We lift a mower deck by turning a 32 mm cross tube, and an electric actuator on each side pushes on a pair of levers fixed to it. Please design that lever.

Datum: the tube's axis. With the deck fully up, the actuator's 12 mm pin stands at 105 mm radius, 16° forward of vertical, and pushes forward. The deck's weight keeps the lever against the pin. When the deck meets a hump it must be free to rise, so the pin needs 14° of free travel toward the rear, on the same radius.

Below the tube, the top of the deck can come within 25 mm of the axis. Each actuator pushes with 1,500 N, shared by its two levers. Dirt and wet grass get everywhere. Yearly need: 1,200.

The free travel is the whole point of this part, so I begin with the slot. It follows an arc of 105 mm radius over 14°, and is 12.2 mm wide for the 12 mm pin. Its front end is the working stop; the rest lets the deck float and keeps one actuator from pulling against the other.

A flat blank holds all of it: 6 mm S355, laser cut and welded to the tube through a 32.3 mm hole. The outline wraps a 24 mm radius round the tube, 1 mm clear of the deck at its highest, and 15 mm radii round the slot's ends, which leaves at least 8.1 mm of metal beyond the slot.

Each lever carries 750 N. On the pin that is 750/(12 × 6) = 10 MPa. Just above the tube the plate is about 50 mm wide, and bending gives 750 × 89/(6 × 50²/6) = 27 MPa. The slot stays free of paint, so that the pin can slide.

The model, in CadQuery:

```python
"""Actuator lever. The deck's weight keeps the slot's front end on the actuator's pin. A hump lifts the deck off it, and neither actuator can pull against the other."""

import math
import cadquery as cq

LEVER_R = 105
LEVER_LEAN = 16
HANGER_T = 6
ACTUATOR_PIN_D = 12
FLOAT = 14
TUBE_D = 32


def polar(r, angle):
    """The point at radius r and angle (degrees) about the origin."""
    return r * math.cos(math.radians(angle)), r * math.sin(math.radians(angle))


def wrap(wheels):
    """The closed line round wheels (x, y, radius), which are listed anticlockwise."""
    pairs = list(zip(wheels, wheels[1:] + wheels[:1]))
    turns = [
        math.atan2(v - y, u - x) - math.acos((r - s) / math.hypot(u - x, v - y))
        for (x, y, r), (u, v, s) in pairs
    ]

    def rim(wheel, turn):
        x, y, r = wheel
        return x + r * math.cos(turn), y + r * math.sin(turn)

    outline = cq.Workplane("XY").moveTo(*rim(wheels[0], turns[-1]))
    for k, (a, b) in enumerate(pairs):
        middle = turns[k - 1] + (turns[k] - turns[k - 1]) % math.tau / 2
        outline = outline.threePointArc(rim(a, middle), rim(a, turns[k])).lineTo(*rim(b, turns[k]))
    return outline.close()


start = 90 - LEVER_LEAN
end = start + FLOAT
middle = (start + end) / 2
slot_r = (ACTUATOR_PIN_D + 0.2) / 2
inner, outer = LEVER_R - slot_r, LEVER_R + slot_r

lever = (
    wrap([(0, 0, 24), *((*polar(LEVER_R, angle), 15) for angle in (start, end))])
    .moveTo(0, 0)
    .circle(TUBE_D / 2 + 0.15)
    .moveTo(*polar(outer, start))
    .threePointArc(polar(outer, middle), polar(outer, end))
    .tangentArcPoint(polar(inner, end), relative=False)
    .threePointArc(polar(inner, middle), polar(inner, start))
    .tangentArcPoint(polar(outer, start), relative=False)
    .close()
    .extrude(HANGER_T)
)

result = lever
```
